A drone's camera tilts between a motor on one side and a free-running bearing on the other. This part is the pivot on the free side, and it tilts with the camera.

Distances in mm outward from the camera's side wall:
- Wall: 3.8 thick, with a round seat of 14.08 that is split through its middle, so the pivot is laid in before the camera's halves close. It must not pull out sideways.
- Ball bearing: 8 bore, 12 outside, 3.5 wide, to stand from 2.5 to 6.0. Only its inner ring may be touched, which is 9.28 across at its face.
- Load: half of a 0.4 kg camera in a 7 g landing, about 14 N across the axis.
- Low weight, outdoor use; no wires pass here.
- 20,000 a year.

All its surfaces are round on one axis, so it is turned from aluminium bar in one go.

From the inside outward it has four steps. A flange 17 mm across and 1.2 mm thick lies behind the camera's wall and cannot pass the seat. The 14 mm neck fills the split seat with 0.04 mm all round for retaining compound. A shoulder 9.2 mm across sets the bearing 2.5 mm from the wall and stays within the 9.28 mm face of its inner ring. Last comes the 8 mm bearing seat, with a small chamfer.

Strength is no issue: 14 N at the bearing's middle acts 4.25 mm from the wall, where the pin is 9.2 mm across, and over 76 mm³ that gives about 0.8 MPa. Steel would only add weight to the moving camera. Since no wires pass, the pin stays solid. It is 11.8 mm long in all.

CAD program (FreeCAD, mm):

```python
"""Idler pin. The outer face of the camera's side wall is at z = 16, and z runs into the camera."""

import FreeCAD as App
import Part
from FreeCAD import Vector

LEAD_IN = 0.3
SHAFT_D = 8
NECK_D = 14
NECK_START = 16
NECK_END = 20
NECK_FLANGE = (17, 1.2)

NECK_TOP = NECK_END + 0.1 + NECK_FLANGE[1]
NECK = [(NECK_D / 2, NECK_END + 0.1), (NECK_FLANGE[0] / 2, NECK_END + 0.1), (NECK_FLANGE[0] / 2, NECK_TOP)]
BEARING_128, IDLER_SEAT = (8, 12, 3.5), 10  # the idler's bearing and where it begins
IDLER_PIN = [
    (SHAFT_D / 2 - LEAD_IN, IDLER_SEAT - 0.5),
    (SHAFT_D / 2, IDLER_SEAT - 0.2),
    (SHAFT_D / 2, IDLER_SEAT + BEARING_128[2]),
    (4.6, IDLER_SEAT + BEARING_128[2]),
    (4.6, NECK_START),
    (NECK_D / 2, NECK_START),
    *NECK,
]
profile = [(0, IDLER_PIN[0][1]), *IDLER_PIN, (0, NECK_TOP)]

points = [Vector(x, 0, z) for x, z in profile]
face = Part.Face(Part.makePolygon(points + points[:1]))
piece = face.revolve(Vector(0, 0, 0), Vector(0, 0, 1), 360)

result = piece
Part.show(result)
```
